This plate closes the sandwich that holds a small drone's four arms, and carries its boards. Datum: the drone's centre, x rearward, y right. The arms lie beneath on the diagonals, 20 mm wide.

- M3 from below: (±39.5, ±39.5), (±15.25, ±15.25), and (±26.5, ±26.5), which need a thread here. Screw points at (±32.5, ±38.3) end 0.1 mm below the plate and need room.
- On top: M3 studs at (51, ±20); posts, screwed from below, at (−44, ±20) and (−66, ±20); a speed controller that sheds heat downward.
- Passing through: a socket 15.6 mm wide, from x = 44.7 rearward, centred on y = −4; a 20 × 3 mm bracket at (7, −33.5), long in x; a plug 14.6 × 3.3 mm, long in x, at (−53.5, 26.5), whose wires then stay there in a split rubber grommet made for a 15 × 7 mm slot in 1.5 mm sheet.

Room: x −79 to 59.5; y ±37.2 at the waist, ±47 over the arms. A hard landing brings 130 N down. Outdoors, dew. 2,000 a year.

Everything here lies in one plane, so a flat sheet does it: 1.5 mm 6061-T6, laser cut, drilled and black anodised. It needs no bend, so I can take the stronger alloy, and solid metal across the middle draws heat from the board above.

The landing load crosses between the arms, so I keep the plate solid there and cut the one lightening window, 20 × 24 mm, in the nose. The screws at ±26.5 get 4.2 mm holes for self-clinching nuts on the top face; the screws' pull then seats the nuts, and they can be undone from below. The two board studs press into 3 mm holes; the other screws have 3.4 mm clearance.

The socket sits in an open notch with 2 mm of room on three sides. The bracket's slot is 3.2 mm wide with round ends, and the plug passes a 15 × 7 mm slot.

CAD program (build123d, mm):

```python
"""Upper plate."""

from build123d import *

ROTORS = {  # name: side in x, side in y, hand (1 is anticlockwise from above), angle of the blades
    "front right": (-1, 1, 1, 3), "rear left": (1, -1, 1, -6),
    "rear right": (1, 1, -1, 7), "front left": (-1, -1, -1, 26)}
QUARTERS = [(i, j) for i, j, _, _ in ROTORS.values()]
M3, M3_CLEAR = 3, 3.4
CLINCH_HOLE = 4.2
DECK_T = 1.5
SLOT_PLAY = 0.2  # over the sheet as measured; the cutter's offset sets it for each batch
STACK_XY = 30.5 / 2  # standard 30.5 mm board stack
HANGER_XY = 26.5
ROOF_XY = 39.5
SHELL_SCREW_AT = (32.5, 38.3)  # the lower shell has screws of its own, tapped into the arms
PLATE_OUTLINE = ((-74, 22), (-42, 47), (-23, 37), (23, 37), (41, 48), (59, 28))
PLATE_CORNER, WINDOW_CORNER = 4, 3
NOSE_WINDOW = (-57, 0, 20, 24)  # x, y, length, width; between the arms both plates are solid, as they carry the landing
LOOM_HOLE = (-53.5, 26.5)
LOOM_SLOT = (15, 7)
HANGERS = [(x * HANGER_XY, y * HANGER_XY) for x, y in QUARTERS]
STACK = [(x * STACK_XY, y * STACK_XY) for x, y in QUARTERS]
ESC_POSTS = [(51, 20), (51, -20)]
NAV_POSTS = [(x, y) for x in (-44, -66) for y in (20, -20)]
XT60_W = 15.6
XT60_Y = -4
XT60_MOUTH = 63.5
XT60_L = 18.8
SOCKET_NOTCH = 2  # room round the socket in the upper plate
SMA_X = 11
HOLDER_Y = -33.5
HOLDER_T = 3
HOLDER_X = (-14, 6)


def both_sides(half):
    """A closed outline, anticlockwise, from its corners on the +y side, front to rear."""
    return [(x, -y) for x, y in half] + list(half[::-1])


def rounded(corners, radius=0):
    """A face through corners (x, y) or (x, y, radius)."""
    with BuildSketch(mode=Mode.PRIVATE) as sketch:
        Polygon(*[c[:2] for c in corners], align=None)
        for c in corners:
            if r := c[2] if len(c) > 2 else radius:
                fillet(sketch.vertices().sort_by_distance((c[0], c[1], 0))[0], r)
    return sketch.sketch


def plate(outline, thickness, cutouts=(), holes=()):
    """A flat piece: its outline and cut-outs as faces, and its round holes (diameter, places)."""
    with BuildPart() as flat:
        with BuildSketch():
            add(outline)
            for cutout in cutouts:
                add(cutout, mode=Mode.SUBTRACT)
            for d, places in holes:
                with Locations(*places):
                    Circle(d / 2, mode=Mode.SUBTRACT)
        extrude(amount=thickness)
    return flat.part


ROOF = [(i * ROOF_XY, j * ROOF_XY) for i, j in QUARTERS]
SHELL_SCREWS = [(i * SHELL_SCREW_AT[0], j * SHELL_SCREW_AT[1]) for i, j in QUARTERS]


def centre_plate_plan(corners, windows, slot, screws, clinched):
    """Both centre plates bolt to the arms and have a slot for the antenna holder"""
    cutouts = [Pos(x, y) * RectangleRounded(length, width, WINDOW_CORNER) for x, y, length, width in windows]
    cutouts.append(Pos(SMA_X + sum(slot) / 2, HOLDER_Y) * SlotCenterToCenter(slot[1] - slot[0] - 2 * SLOT_PLAY, HOLDER_T + SLOT_PLAY))
    cutouts.append(Pos(LOOM_HOLE) * SlotOverall(*LOOM_SLOT))
    return dict(outline=rounded(corners, PLATE_CORNER), thickness=DECK_T, cutouts=cutouts, holes=[(M3_CLEAR, ROOF + SHELL_SCREWS + screws), *clinched])


def upper_plate_plan():
    corners, rear = both_sides(PLATE_OUTLINE), PLATE_OUTLINE[-1][0]
    front, side = XT60_MOUTH - XT60_L - SOCKET_NOTCH, XT60_W / 2 + SOCKET_NOTCH
    notch = [(x, XT60_Y + y, SOCKET_NOTCH) for x, y in ((rear, -side), (front, -side), (front, side), (rear, side))]
    n = len(PLATE_OUTLINE)
    return centre_plate_plan(corners[:n] + notch + corners[n:], [NOSE_WINDOW], HOLDER_X, STACK + NAV_POSTS, [(CLINCH_HOLE, HANGERS), (M3, ESC_POSTS)])


result = plate(**upper_plate_plan())
```
